Two hand bars cross the handle of a wooden claw. Each has an upright web with a flange along its edges. This part is the flange on three of those four edges. One of the three presses against the palm.

Measured from the middle of the bar:
- The web is 3 mm thick, with tenons 7 mm long at ±7.3 and ±21.9 mm.
- From ±31 mm outward, the web's solid ends pass through the flange's level. On one bar, 3 mm thick yoke legs continue them from ±40 to ±49.2 mm.
- The rails' side plates are 18 mm apart, and their end webs stand at ±49.5 mm. One bar slides 26 mm between them and must not bind or twist.

A hard squeeze puts 150 N on the palm's flange, spread over the hand. The joint has no glue and is pushed together by hand. The claw is used indoors. Make 4,500 a year.

One shape has to serve a fixed bar and a sliding one, so the running fit sets the outline of both. It is laser-cut from 3 mm plywood.

The flange is 98.4 mm long and 17.4 mm wide at its ends, which leaves 0.3 mm to the rails on every side. Those wide ends stop the bar from twisting. Between them it narrows to 11 mm, leaving 4 mm of wood on each side of the mortises.

Each end is a fork, slotted from the tip in to 31 mm from the middle. It takes the web's solid end and, on the sliding bar, the yoke's leg behind it. The slot's walls rise to crests that are 0.3 mm tight, with a lead-in at the mouth. The four mortises have the same grip at their ends.

The palm's 150 N goes straight down into the edge of the web, so the flange itself only spreads the load.

CAD program (CadQuery, mm):

```python
"""Bar flange."""

import cadquery as cq

SHEET = 3
GRIP = 0.3  # between the crests at a mortise's ends and in a gripping notch
SNUG = 0.1  # across the sheet, in a mortise
EASE = 0.1  # free at a mortise's corners
PLAY = 0.3  # between pieces that slide
LEAD = 0.6  # lead-in at a notch's mouth
CORNER_R = 2
RAILS = (0, 180)
LATTICE_PITCH = 7.3
RAIL_X = 51
RAIL_GAP = 18
YOKE_X = RAIL_X - SHEET / 2 - PLAY
FLANGE_W, FLANGE_NECK_X, FLANGE_END_X, FLANGE_SLOT_X = 11, 29, 33, 31
BAR_TENON = 7


def mirrored(half):
    """A closed outline from its right half, which is given from bottom to top."""
    return [*half, *[(-x, y) for x, y in reversed(half) if x]]


def mortise(length):
    """For a tenon of that width, along x: four walls that bow inward."""
    x, y, end, side = (length + EASE) / 2, (SHEET + EASE) / 2, (length - GRIP) / 2, (SHEET - SNUG) / 2
    return (
        cq.Workplane("XY")
        .moveTo(x, -y)
        .threePointArc((end, 0), (x, y))
        .threePointArc((0, side), (-x, y))
        .threePointArc((-end, 0), (-x, -y))
        .threePointArc((0, -side), (x, -y))
        .close()
        .extrude(SHEET)
    )


def notch(width, depth, grip=0):
    """Opens at the origin with a lead-in, and runs along +y; if it grips, each wall rises to a crest."""
    crest = [((width - grip) / 2, (LEAD + depth) / 2)] if grip else []
    half = [((width + LEAD) / 2, 0), (width / 2, LEAD), *crest, (width / 2, depth)]
    return cq.Workplane("XY").polyline(mirrored(half)).close().extrude(SHEET)


BAR_TENONS_X = [k * LATTICE_PITCH for k in (-3, -1, 1, 3)]

end = RAIL_GAP / 2 - PLAY
outline = mirrored([(FLANGE_NECK_X, -FLANGE_W / 2), (FLANGE_END_X, -end), (YOKE_X, -end), (YOKE_X, end), (FLANGE_END_X, end), (FLANGE_NECK_X, FLANGE_W / 2)])
flange = cq.Workplane("XY").polyline(outline).close().extrude(SHEET).edges("|Z").fillet(CORNER_R)

rail_notch = notch(SHEET, YOKE_X - FLANGE_SLOT_X, GRIP).rotate((0, 0, 0), (0, 0, 1), 90).translate((YOKE_X, 0, 0))
for angle in RAILS:
    flange = flange.cut(rail_notch.rotate((0, 0, 0), (0, 0, 1), angle))

for x in BAR_TENONS_X:
    flange = flange.cut(mortise(BAR_TENON).translate((x, 0, 0)))

result = flange
```
